Fresh air enters a hand pump's rubber bulb through a one-way valve in its tail, and this piece is the valve's housing. The bulb's neck has a 7.2 mm bore and a 12 mm outside, and the housing may reach 10.5 mm into it from the neck's end face. The moving part is a free rubber ball of 4.5 mm. It must seal outwards when the bulb is squeezed to 40 kPa, and lift by 0.5 to 1.5 mm when the bulb draws air. A plastic ring 6.3 mm across and 2 mm thick, with a bar across its bore, stops the ball on the bulb's side and must never come loose. The pump is handled with oily hands; 20,000 a year.

I turn the housing from C260 brass, ductile enough to roll a thin rim over the ring, and nickel plate it. The rim closes the ring's 6.5 mm pocket to 5.5 mm.

A 5 mm drill goes 6.5 mm deep, and its 118 degree point is left as the ball's seat. The ball touches it on a circle of 2.3 mm, just outside the 2 mm air hole. The seat is cut in the same chucking as the pocket. From there to the ring's bar the ball has 1.1 mm of travel. The gap round it in the chamber is 3.7 mm², more than the 3.1 mm² of the air hole, so the air hole stays the narrowest place. In series the two pass as much as one opening of 2.4 mm², so the ball takes about a quarter off the refill's flow at the same suction.

Outside, the 8.4 mm shank has two ridges of 9 mm that stretch the neck by 25% and hold it without a clamp. A flange 9.5 mm across and 0.6 mm thick stops against the neck's end.

The model, in FreeCAD:

```python
"""Inlet housing. z = 0 is the shank's end inside the bulb; the neck's end face lies at z = SHANK_L, and +z points out of the bulb."""

from math import radians, sqrt, tan

import FreeCAD as App
import Part
from FreeCAD import Vector

LAND = 0.2
FLANGE_D = 9.5
FLANGE_L = 0.6
SHANK_D, SHANK_CREST, SHANK_L, SHANK_PITCH, SHANK_TEETH = 8.4, 9, 10, 4, 2
AIR_BORE = 2
POCKET_D = 6.5
CHAMBER_D = 5
INLET_DEPTH = 6.5
RETAINER_L = 2
DRILL_POINT = 118
SKIRT_D = 8.5
KNOB_BORE = 7.5
RIM = (SKIRT_D - KNOB_BORE) / 2


def ridges(root, crest, tip, pitch, count):
    """Saw teeth as (radius, z), from the tip at z = tip; a negative pitch runs toward -z."""
    way, back = (1 if pitch > 0 else -1), (crest - root) / 2
    points = [(root / 2 - LAND, tip)]
    for k in range(1, count + 1):
        z = tip + k * pitch
        points += [(crest / 2, z - way * (back + LAND)), (crest / 2, z - way * back), (root / 2, z)]
    return points


def drilled(d, mouth, bottom):
    """Half section of a blind hole along z that ends in the drill's point."""
    point = d / 2 / tan(radians(DRILL_POINT / 2)) * (1 if bottom > mouth else -1)
    return [(0, mouth), (d / 2, mouth), (d / 2, bottom), (0, bottom + point)]


def turned(points):
    """Solid of revolution about z from a half section of (radius, z) points."""
    wire = Part.makePolygon([Vector(r, 0, z) for r, z in points + points[:1]])
    return Part.Face(wire).revolve(Vector(0, 0, 0), Vector(0, 0, 1), 360)


def rolled_rim(z, way):
    """The rim at a shank's end, as rolled in over its retainer."""
    inner, outer, top = POCKET_D / 2 - RIM, POCKET_D / 2 + RIM, z + way * RIM
    radius = 0.8 * RIM
    start = Vector(outer, 0, top - way * radius)
    end = Vector(outer - radius, 0, top)
    middle = Vector(outer - radius + radius / sqrt(2), 0, top - way * (radius - radius / sqrt(2)))
    edges = [
        Part.LineSegment(Vector(inner, 0, z), Vector(outer, 0, z)).toShape(),
        Part.LineSegment(Vector(outer, 0, z), start).toShape(),
        Part.Arc(start, middle, end).toShape(),
        Part.LineSegment(end, Vector(inner, 0, top)).toShape(),
        Part.LineSegment(Vector(inner, 0, top), Vector(inner, 0, z)).toShape(),
    ]
    return Part.Face(Part.Wire(edges)).revolve(Vector(0, 0, 0), Vector(0, 0, 1), 360)


shank = ridges(SHANK_D, SHANK_CREST, 0, SHANK_PITCH, SHANK_TEETH)
pocket = Part.makeCylinder(POCKET_D / 2, RETAINER_L)
chamber = turned(drilled(CHAMBER_D, 0, INLET_DEPTH))

housing = turned([(0, 0), *shank, (SHANK_D / 2, SHANK_L), (FLANGE_D / 2, SHANK_L),
                  (FLANGE_D / 2, SHANK_L + FLANGE_L), (0, SHANK_L + FLANGE_L)])
housing = housing.cut(Part.makeCylinder(AIR_BORE / 2, SHANK_L + FLANGE_L))
housing = housing.cut(pocket)
housing = housing.cut(chamber)  # the ball's seat
housing = housing.fuse(rolled_rim(0, -1))

result = housing
Part.show(result)
```
